One end of a flexible vacuum connector must bolt to a DN16 CF port at any angle, and this loose ring does the clamping. Its front face is the datum. Inside it sits a knife-edge piece of 21.3 mm diameter, whose flat back lies 5 mm deep and bears from 18.2 to 21.1 mm diameter; a 17.98 mm tube runs on from there to the rear and widens to 20 mm further back. The ring must turn freely on both, stay captive, and centre a 21.25 mm copper gasket at its front in a 21.4 mm recess. Six M4 screws on a 27 mm circle pull 14 kN in all. It may be 34 mm across and 7.5 mm thick, is baked at 400 °C, and must let helium reach the gasket's rim. The yearly need is 1,000.

A single 21.4 mm pocket, 5 mm deep, does two jobs: its front centres the gasket and the rest guides the knife-edge piece with 0.1 mm play. I turn it from 304L bar in the same chucking as the front face, because the pocket's depth from that face sets how deep the knife lies.

Behind the pocket a 2.5 mm lip takes the screw load. Its bore is 18.2 mm, which clears the tube but not the 20 mm widening, so the ring stays captive. The small bore also keeps the seat at 89.5 mm², or 156 MPa at 14 kN; a bore 1 mm larger would leave 60 mm² and go past the cold yield of 304L. Shear in the lip is 83 MPa.

The 4.4 mm holes leave 0.6 mm to the pocket, and 0.4 mm at their front chamfer, a weak place that the standard sizes impose. A 1 mm deep groove between two holes opens into the pocket for helium.

The part in FreeCAD (millimetres):

```python
"""Bolt ring. Its pocket centres insert and gasket; its lip draws the insert on to the gasket."""

import FreeCAD as App
import Part
from FreeCAD import Vector

FLANGE_D = 33.8
FLANGE_T = 7.5
RIM_CHAMFER = 0.5
BOLT_CIRCLE = 27
BOLT_COUNT = 6
BOLT_START = 180 / BOLT_COUNT  # the leak groove lies midway between two holes
BOLT_HOLE = 4.4  # clears M4
HOLE_CHAMFER = 0.2
RECESS_D = 21.4  # centres the CF16 copper gasket
SEAT_D = 18  # bore in the insert's back that takes the tube
LEAK_GROOVE_D = 5 / 16 * 25.4
LEAK_GROOVE_DEPTH = 1
LEAK_GROOVE_FROM = RECESS_D / 2 + 0.5  # its round end stays clear of the knife edge
EDGE_BREAK = 0.1
POCKET_DEPTH = 5  # from the front face to the lip, where the insert's back bears
LIP_BORE = SEAT_D + 2 * EDGE_BREAK
inside = [(RECESS_D / 2, POCKET_DEPTH), (LIP_BORE / 2, POCKET_DEPTH),
          (LIP_BORE / 2, FLANGE_T - EDGE_BREAK), (LIP_BORE / 2 + EDGE_BREAK, FLANGE_T)]


def turned(points):
    """Solid of revolution about Z from a closed profile of (radius, z) points."""
    profile = [Vector(r, 0, z) for r, z in points]
    face = Part.Face(Part.makePolygon(profile + profile[:1]))
    return face.revolve(Vector(0, 0, 0), Vector(0, 0, 1), 360)


disc = turned([(FLANGE_D / 2 - RIM_CHAMFER, FLANGE_T), (FLANGE_D / 2, FLANGE_T - RIM_CHAMFER),
               (FLANGE_D / 2, RIM_CHAMFER), (FLANGE_D / 2 - RIM_CHAMFER, 0),
               (RECESS_D / 2, 0), *inside])

# Bolt holes, chamfered at both ends
hole = turned([(0, 0), (BOLT_HOLE / 2 + HOLE_CHAMFER, 0), (BOLT_HOLE / 2, HOLE_CHAMFER),
               (BOLT_HOLE / 2, FLANGE_T - HOLE_CHAMFER), (BOLT_HOLE / 2 + HOLE_CHAMFER, FLANGE_T),
               (0, FLANGE_T)])
hole.translate(Vector(BOLT_CIRCLE / 2, 0, 0))
for i in range(BOLT_COUNT):
    angle = BOLT_START + i * 360 / BOLT_COUNT
    disc = disc.cut(hole.rotated(Vector(0, 0, 0), Vector(0, 0, 1), angle))

# The leak groove leads helium to the gasket's rim
groove_end = Vector(LEAK_GROOVE_FROM, 0, LEAK_GROOVE_DEPTH - LEAK_GROOVE_D / 2)
inwards = Vector(-1, 0, 0)  # puts the seams of cylinder and sphere below the ring
groove = Part.makeCylinder(LEAK_GROOVE_D / 2, FLANGE_D / 2, groove_end - inwards * (FLANGE_D / 2), inwards)
round_end = Part.makeSphere(LEAK_GROOVE_D / 2, groove_end, inwards, 0, 90, 360)
disc = disc.cut(groove.fuse(round_end))

result = disc
Part.show(result)
```
